In a robot's bevel gear drive the pinion's bearing carrier is screwed to the front of an aluminium gear case, and this part sits between the two faces to set how deep the pinion meshes. The carrier has a 64 mm spigot that enters the case and a flange 90 mm across with four flats 72 mm apart, and four M6 screws on a 78 mm circle pass through it into the case; the nominal gap is 0.5 mm, and fitters choose between 0.1 and 1 mm at assembly. It is clamped for good, with flange sealant on both its faces, gear oil inside and at times water outside, and 150 sets are built a year.

Thickness is the only size here that does any work, so I take it from rolled shim stock and machine nothing on the faces. The stock is stainless 304, since the edge is exposed to water.

One closed ring goes under all four screws and keeps the carrier square to the case; loose washers at the screws would leave an open gap for oil. The ring doesn't seal by itself: the sealant on both its faces keeps the oil in and the water out. The bore is 64.4 mm, 0.2 mm clear of the spigot all round, so the spigot alone centres the carrier. The outside is 90 mm, like the flange, and the screw holes are 6.6 mm. The nominal piece is 0.5 mm thick, and the other thicknesses are cut to the same outline by laser. Every piece is then deburred flat on both sides: a burr would add to the thickness and tilt the carrier, and it would cut a hand where the ring stands 9 mm past the flange's flats.

The part in CadQuery (millimetres):

```python
"""Pinion shim. Sets the pinion's mounting distance."""

import cadquery as cq

CLEAR = {3: 3.4, 4: 4.5, 5: 5.5, 6: 6.6, 8: 9}  # clearance holes, ISO 273 medium
SHIM = 0.5
ADAPTER_D = 90
ADAPTER_SPIGOT = (64, 4)
ADAPTER_PCD = 78

shim = (
    cq.Workplane("XY")
    .circle(ADAPTER_D / 2)
    .circle((ADAPTER_SPIGOT[0] + 0.4) / 2)
    .extrude(SHIM)
    .polarArray(ADAPTER_PCD / 2, 0, 360, 4)
    .circle(CLEAR[6] / 2)
    .cutThruAll()
)

result = shim
```
